This flexible skirt holds a pool cleaner to floor and wall by low pressure, and lets dirt in from ahead. 40,000 a year.

Heights are from the floor, x from the middle, y forward. It is clamped between the foot at 12.5 and another skirt at 15. The foot is 160 x 102 mm, centred at y 7. Its 14 mm posts stand at x ±44 and ±68, y 12, and x ±26, y −26. Its 10 mm collars are at x ±44, y −28, −13, 27 and 42, and its mouth is 64 x 41 mm at y 13.5. The other skirt covers the flanks from above but lets water in beneath it.

The pump draws 53 to 72 l/min and can reach 0.3 bar. We want 15 to 40 N of grip, never a full seal. Pebbles of 6 mm must get in at the front middle. Front and rear have to bend up at a wall. Stay within 420 mm fore and aft.

Fully sealed, a disc of 135 mm radius would stick with 0.03 MPa x 57,000 mm² = 1,700 N, so the openings matter as much as the seal.

I mould one sheet of polyurethane, 80 Shore A and 2.5 mm thick. It is flat to 86 mm from the foot's middle, then slopes to the floor at 135 mm. Eight notches in front widen from 8 to about 16 mm, and the middle ones start where the sheet is still about 8 mm up. Three 12 mm holes in each flank add 680 mm², and there is a vent on each side of the tail. I expect 20 to 35 N of grip, to be tested.

Nine fins stand between and beside the notches. Their tips lead at 40 mm height, so a wall pushes them back and lifts the lobe. Keels under the fins end 0.5 mm off the floor and stop suction from closing the notches. They start 25 to 35 mm out from the foot, so that the root still bends. A hollow rib stiffens the tail.

The model, in build123d:

```python
"""Front and rear lobes."""

import math
from build123d import *

WALL = 2.5
DRAFT = 1
SLOPE = math.tan(math.radians(DRAFT))
PLAY = 0.3
RIM = 1.4  # radius on the lobes' edges
FOOT_Z = 12.5
SKIRT = 2.5
DECK_Z = FOOT_Z + 2 * SKIRT
MOUTH_Y, MOUTH = 13.5, (60, 37)
FOOT_Y = 7
PAD_X = 44
STUD_Y = (-35, -20, 20, 35)
COLLAR_D = 10
POSTS = [(x, 12) for x in (-68, -44, 44, 68)]
SHIELD_POSTS = [(x, -26) for x in (-26, 26)]
POST_D = 14
VENTS, VENT_D, VENT_TAIL, VENT_TURN = [(78 + 16 * k, -77 - 19.5 * k) for k in range(4)], 8.5, (9, 3.5), 220  # drops that point at the rear edge
FAN_Y, BLEED_SHIFT = -65, (4, 3)  # the fins fan out from one centre
TAIL_PLAN = [(0, -137), (25, -139), (55, -145), (80, -157), (99, -171), (122, -177), (144, -169), (153, -151), (145, -124), (135, -90), (141, -50), (148, -8), (147, 36), (139, 74), (135, 106), (124, 127), (92, 144), (47, 158), (0, 163)]
DISC_KNEE, DISC_TOE, DISC_LAND, TAIL_CURL = 86, 135, 150, (240, 29)  # radii about the foot's middle; the tail's corners curl up beyond the land
RELIEF_X, RELIEF_D, RELIEF_PITCH = 98, 12, 22  # three holes in each flank; with the notches and vents they are meant to hold the disc's grip to 20 to 35 N, so that it doesn't stick
FINS, FIN_PITCH, NOTCH = 9, 8.8, (180, 8, 17)  # a notch between two fins lets debris in: its inner end, and its widths there and at the rim
FIN_TIP, FIN_SHIN, FIN_KNEE, FIN_HEEL, FIN_ROOT, FIN_BACK = (256, 40), (253.5, 26), (246, 16), (228, 1), (196, 0.8), (226, 25)
KEEL, KEEL_T, KEEL_Z = (158, 166, 206), 2.4, 0.5  # under each fin: its root, heel and toe from the fan's centre; its thickness at the root; its height over the floor
TAIL_RIB = [(-57.5, 10, 14.5, 23), (-75, 10, 14.5, 22), (-92, 8, 12, 19.5), (-108, 6, 6.2, 14), (-121, 4, 2.6, 8), (-130, 2.6, 1.8, 3.6)]  # y, half width, heights of foot and crest


def profile(*runs, plane=Plane.XZ):
    """A face through points; a list among them is one smooth curve on from the point before."""
    edges, last = [], plane.from_local_coords(runs[0])
    for run in (*runs[1:], runs[0]):
        points = [plane.from_local_coords(p) for p in (run if isinstance(run, list) else [run])]
        if (points[-1] - last).length > 1e-6:
            edges.append(Edge.make_spline([last, *points]) if len(points) > 1 else Edge.make_line(last, points[0]))
        last = points[-1]
    return Face(Wire(edges))


def both_sides(half):
    return half + [(-x, y) for x, y in half[-2:0:-1]]


def plan(points, z, grow=0.0, rake=0.0):
    """A smooth outline through points that run anticlockwise, grown outward. It lies level, or rises along y by rake."""
    ring = [Vector(x, y) for x, y in points]
    steps = [0.0]
    for a, b in zip(ring, ring[1:] + ring[:1]):
        steps.append(steps[-1] + (b - a).length)
    ways = [((b - p).normalized() + (p - a).normalized()).normalized() for a, p, b in zip(ring[-1:] + ring, ring, ring[1:] + ring[:1])]
    ring = [p + Vector(w.Y, -w.X) * grow for p, w in zip(ring, ways)]
    ring, ways = ([Vector(p.X, p.Y, high + rake * p.Y) for p in row + row[:1]] for row, high in ((ring, z), (ways, 0)))
    cuts = (0, len(points) // 2, len(points))
    return Face(Wire([Edge.make_spline(ring[a:b + 1], [ways[a], ways[b]], parameters=steps[a:b + 1], scale=False) for a, b in zip(cuts, cuts[1:])]))


def upright(points, z0, z1, grow0=0.0, grow1=0.0):
    return Solid.make_loft([plan(points, z0, grow0).outer_wire(), plan(points, z1, grow1).outer_wire()], ruled=True)


def across(y, z=0.0):
    """The plane square to y, with x across and z up."""
    return Plane((0, y, z), (1, 0, 0), (0, -1, 0))


def sideways(face, reach=300.0):
    """A side view, drawn out to both sides."""
    return Solid.extrude(face.moved(Pos(-reach, 0, 0)), (2 * reach, 0, 0))


def peg(d, length, at, way=(0, 0, 1), taper=0.0):
    """A round pin from a point; taper is its draft, in degrees."""
    plane, end = Plane(at, z_dir=way), d / 2 - length * math.tan(math.radians(taper))
    return Solid.make_cone(d / 2, end, length, plane) if taper else Solid.make_cylinder(d / 2, length, plane)


def pair(shape):
    return [shape, shape.mirror(Plane.YZ)]


def rounded(size, corner, y, z, grow=0.0):
    with BuildSketch(Plane.XY.offset(z)) as sketch:
        with Locations((0, y)):
            RectangleRounded(size[0] + 2 * grow, size[1] + 2 * grow, corner + grow)
    return sketch.sketch.face()


STUDS = [(side * PAD_X, FOOT_Y + y) for side in (-1, 1) for y in STUD_Y]


def foot_openings():
    """What the foot pushes through both skirts."""
    return [Solid.extrude(rounded(MOUTH, 10, MOUTH_Y, 0, 2.2), (0, 0, 20)), *(peg(POST_D, 20, (x, y, 0)) for x, y in POSTS + SHIELD_POSTS)]


def vents():
    """Drop-shaped openings on the right, as the skirt above has them. Only the first is used here, shifted and mirrored."""
    reach, point_d = VENT_TAIL
    flank = math.degrees(math.acos((VENT_D - point_d) / 2 / reach))
    head, tail = (Vector(d / 2, 0).rotate(Axis.Z, flank) + (x, 0) for x, d in ((-reach / 3, VENT_D), (2 * reach / 3, point_d)))
    with BuildPart() as drop:
        with BuildSketch():
            with BuildLine():
                ThreePointArc(head, (-reach / 3 - VENT_D / 2, 0), (head.X, -head.Y))
                Line((head.X, -head.Y), (tail.X, -tail.Y))
                ThreePointArc((tail.X, -tail.Y), (2 * reach / 3 + point_d / 2, 0), tail)
                Line(tail, head)
            make_face()
        extrude(amount=41)
    return [drop.part.solid().moved(Pos(x, y, -1) * Rot(0, 0, VENT_TURN)) for x, y in VENTS]


def fan_form(depth):
    """All that lies under the front and rear lobes, or depth below their upper face."""
    top, low, (rim, curl) = FOOT_Z + SKIRT - depth, SKIRT - depth, TAIL_CURL
    with BuildPart() as form:
        for way, rise in ((-1, curl), (1, 0)):
            with BuildSketch(Plane.XZ):
                with BuildLine():
                    Polyline((DISC_KNEE, top), (0, top), (0, -30), (rim, -30), (rim, low + rise))
                    Spline((DISC_KNEE, top), (DISC_TOE, low), tangents=((1, 0), (1, 0)))
                    if rise:
                        Line((DISC_TOE, low), (DISC_LAND, low))
                        TangentArc((DISC_LAND, low), (rim, low + rise), tangent=(1, 0))
                    else:
                        Line((DISC_TOE, low), (rim, low))
                make_face()
            revolve(axis=Axis((0, 0, 0), (0, 0, way)), revolution_arc=180)
    return form.part.moved(Pos(0, FOOT_Y, 0))


def front_notch():
    start, narrow, wide = NOTCH
    with BuildPart() as notch:
        with BuildSketch(Plane.XY.offset(-1)):
            with BuildLine():
                Polyline((-narrow / 2, start), (-wide / 2, FIN_HEEL[0] + 5), (wide / 2, FIN_HEEL[0] + 5), (narrow / 2, start))
                ThreePointArc((narrow / 2, start), (0, start - 0.46 * narrow), (-narrow / 2, start))
            make_face()
        extrude(amount=DECK_Z)
    return notch.part


def tail_rib_section(y, half, foot, crest):
    """The rib's flanks run out into the lobe."""
    right = [(0.4 * half, foot + 0.26 * (crest - foot)), (0.17 * half, foot + 0.76 * (crest - foot))]
    return profile((half, foot - 1), (half, foot), [*right, (0, crest), *[(-x, z) for x, z in right[::-1]], (-half, foot)], (-half, foot - 1), plane=across(y))


def front_fin():
    blade = profile(FIN_ROOT, FIN_HEEL, [FIN_KNEE, FIN_SHIN, FIN_TIP], (FIN_TIP[0] - 3, FIN_TIP[1]), [FIN_BACK, (FIN_ROOT[0], FIN_ROOT[1] + 1)], plane=Plane.YZ)
    web = profile((180, 4), (FIN_HEEL[0] - 2, 4.5), [(FIN_KNEE[0] - 3.5, FIN_KNEE[1] + 2.5), (249.5, 27), (FIN_TIP[0] - 3.6, FIN_TIP[1] + 2)], (180, FIN_TIP[1] + 2), plane=Plane.YZ)
    with BuildPart() as fin:
        extrude(blade, 5, both=True)
        extrude(profile((-2.5, 0), (2.5, 0), (1.7, 44), (-1.7, 44)), 300, dir=(0, 1, 0), mode=Mode.INTERSECT)
        add(pair(sideways(web, 2).moved(Pos(3.7, 0, 0) * Rot(0, -DRAFT, 0))), mode=Mode.SUBTRACT)
    return fin.part


def front_keel():
    """A runner between two notches. It holds the soft disc off the floor against the suction, so that they stay open for water and debris."""
    (root, heel, toe), top = KEEL, FOOT_Z + SKIRT
    upper, lower = (KEEL_T / 2 + (z - FOOT_Z) * SLOPE for z in (top, KEEL_Z))
    with BuildPart() as keel:
        extrude(profile((root, top), (heel, KEEL_Z), (toe, KEEL_Z), (toe, top), plane=Plane.YZ), KEEL_T, both=True)
        extrude(profile((-lower, KEEL_Z), (lower, KEEL_Z), (upper, top), (-upper, top)), toe, dir=(0, 1, 0), mode=Mode.INTERSECT)
    return keel.part


with BuildPart() as lobes:
    add(fan_form(0))
    add(upright(both_sides(TAIL_PLAN), -10, 40), mode=Mode.INTERSECT)
    fillet(lobes.edges().filter_by(GeomType.BSPLINE).filter_by(lambda edge: edge.bounding_box().min.Z > 0), RIM)
    with Locations((0, FAN_Y)):
        with PolarLocations(0, FINS, -FIN_PITCH * (FINS - 1) / 2, FIN_PITCH * FINS):
            add(front_fin())
        with PolarLocations(0, FINS - 1, -FIN_PITCH * (FINS - 2) / 2, FIN_PITCH * (FINS - 1)):
            add(front_notch(), mode=Mode.SUBTRACT)
    loft([tail_rib_section(*row) for row in TAIL_RIB])
    add(fan_form(SKIRT), mode=Mode.SUBTRACT)
    with BuildPart():
        with Locations((0, FAN_Y)):
            with PolarLocations(0, FINS, -FIN_PITCH * (FINS - 1) / 2, FIN_PITCH * FINS):
                add(front_keel())
        add(fan_form(SKIRT / 2), mode=Mode.INTERSECT)
    hollow = [profile((-2, 0), (2, 0), (0.6, crest - 5), (-0.6, crest - 5), plane=across(y - WALL)) for y, _, _, crest in TAIL_RIB[:4]]
    loft(hollow, ruled=True, mode=Mode.SUBTRACT)  # the rib is cored out from below
    add(foot_openings() + [peg(COLLAR_D + 2 * PLAY, 20, (x, y, 0)) for x, y in STUDS], mode=Mode.SUBTRACT)
    add(pair(vents()[0].moved(Pos(*BLEED_SHIFT))), mode=Mode.SUBTRACT)  # the vents inside the land meter water in under the disc
    with Locations((0, FOOT_Y)):
        with GridLocations(2 * RELIEF_X, RELIEF_PITCH, 2, 3):
            Cylinder(RELIEF_D / 2, 2 * DECK_Z, mode=Mode.SUBTRACT)

result = lobes.part
```
